- Keeps a floating wear ring in place around the inlet of a pump impeller.
- Stands on the flat deck of a casing ring, 1 mm stainless 304, which is the datum for heights. The deck is flat out to 89 mm diameter and has a 33 mm hole in the middle.
- Wear ring: PTFE, 46 mm outside, 5 mm high. It lies on the deck and must be able to move 0.5 mm sideways in every direction.
- A sheet cap closes the space from above. It slides over this part at 48.6 mm diameter. Its roof is 5.5 mm above the deck, with a 0.8 mm radius in the inside corner, and its skirt ends 1.6 mm above the deck.
- The impeller's disc turns 8.7 mm above the deck.
- Load: light side push and drag from the wear ring.
- Emulsion up to 60 °C. Three a pump, 18,000 a year.

A low collar with a flange does this job, and it can be made from one 0.8 mm blank: pierce a hole and flange its edge up. Stainless 304 matches the deck, to which the flange is spot welded before the PTFE ring goes in.

The collar's bore is 47 mm, so the 46 mm ring has its 0.5 mm of float. With 0.8 mm sheet the outside comes to 48.6 mm, which is what the cap slides over.

The collar ends 4.7 mm above the deck. That is 0.8 mm below the cap's roof, so its edge stays clear of the radius in the cap's corner. At the foot, the bend into the flange ends 1.6 mm up, just where the cap's skirt stops.

The flange is 62 mm across. It leaves a flat band 5.9 mm wide outside the bend for the spot welds.

The part in FreeCAD (millimetres):

```python
"""Ring seat."""

import math

import FreeCAD as App
import Part
from FreeCAD import Vector

SHEET = 0.8
NECK_RING_H = 5
RING_SEAT_R = 31
CAP_R = 24.3

CAP_Z = NECK_RING_H + 0.5
SEAT_TOP = CAP_Z - SHEET
SEAT_R = CAP_R - SHEET
BEND_R = 2 * SHEET

# Both sides of the sheet bend about the same centre
bend_x = SEAT_R + BEND_R
bend_z = BEND_R


def bend_point(radius, angle):
    """A point of the bend in the XZ plane."""
    a = math.radians(angle)
    return Vector(bend_x + radius * math.cos(a), 0, bend_z + radius * math.sin(a))


p1 = Vector(SEAT_R, 0, SEAT_TOP)
p2 = Vector(SEAT_R, 0, bend_z)
p3 = Vector(bend_x, 0, 0)
p4 = Vector(RING_SEAT_R, 0, 0)
p5 = Vector(RING_SEAT_R, 0, SHEET)
p6 = Vector(bend_x, 0, SHEET)
p7 = Vector(CAP_R, 0, bend_z)
p8 = Vector(CAP_R, 0, SEAT_TOP)

section = Part.Wire([
    Part.LineSegment(p1, p2).toShape(),
    Part.Arc(p2, bend_point(BEND_R, 225), p3).toShape(),
    Part.LineSegment(p3, p4).toShape(),
    Part.LineSegment(p4, p5).toShape(),
    Part.LineSegment(p5, p6).toShape(),
    Part.Arc(p6, bend_point(BEND_R - SHEET, 225), p7).toShape(),
    Part.LineSegment(p7, p8).toShape(),
    Part.LineSegment(p8, p1).toShape(),
])

seat = Part.Face(section).revolve(Vector(0, 0, 0), Vector(0, 0, 1), 360)

result = seat
Part.show(result)
```
